Design the leg that holds up the outer part of a plate store on a laboratory bench. Its top meets the underside of a 9.53 mm plate, 157.5 mm above the bench, where two M6 x 20 countersunk screws come down 20 mm apart. Its bottom ends 36 mm above the bench. There, in line with one upper screw, it takes an M8 levelling stud that may enter up to 24 mm, and in line with the other an M5 x 12 screw that holds a 3 mm plastic skirt. Expect 400 N downward and 50 N sideways at the bench. The yearly number is 900, and the legs of one store must match in length.

All four screws enter from the ends, so a plain length of bar with tapped ends does the work. I saw it from 44.45 x 19.05 mm flat bar in 6061-T6 and face it to 121.47 mm. Facing against one stop gives the matched lengths.

The bar's width leaves 12 mm from each hole's centre to the end of the section. Its thickness leaves 5.5 mm of wall beside the M8 hole. The downward load is trivial, 0.5 MPa. Sideways, 50 N at the bench is 157 mm below the joint; prying over half the bar's thickness, it pulls each M6 screw with about 410 N, which 10 mm of thread in aluminium holds easily.

The M8 hole is drilled 26 mm deep for 24 mm of thread, the M5 hole 14 mm and the M6 holes 15 mm.

The model, in CadQuery:

```python
"""Foot leg, drawn upside down: z points to the bench, and the origin lies in the leg's lower end, on the M8 hole's axis."""

import cadquery as cq

PLATE_T = 9.53
SKIN = 3
DECK_Z = 170
SKIRT_ROWS = [(33, 28), (124, 14), (135, 1.5), (139.5, 1)]  # the skirt's heights above the bench, and insets; the first height is its underside
FRAME_Z = SKIRT_ROWS[0][0] + SKIN
FRAME_TOP = DECK_Z - SKIN
FRAME_T = PLATE_T
LEG_BAR, LEG_PITCH = (44.45, 19.05), 20

second_hole = 5

leg_length = FRAME_TOP - FRAME_T - FRAME_Z

leg = (
    cq.Workplane("XY", origin=(LEG_PITCH / 2, 0, -leg_length))
    .box(*LEG_BAR, leg_length, centered=(True, True, False))
    .faces(">Z").workplane(origin=(0, 0, 0))
    .hole(8, 26)
    .faces(">Z").workplane(origin=(LEG_PITCH, 0, 0))
    .hole(second_hole, 14)
    .faces("<Z").workplane(origin=(0, 0, 0))
    .pushPoints([(0, 0), (LEG_PITCH, 0)])
    .hole(6, 15)
)

result = leg
```
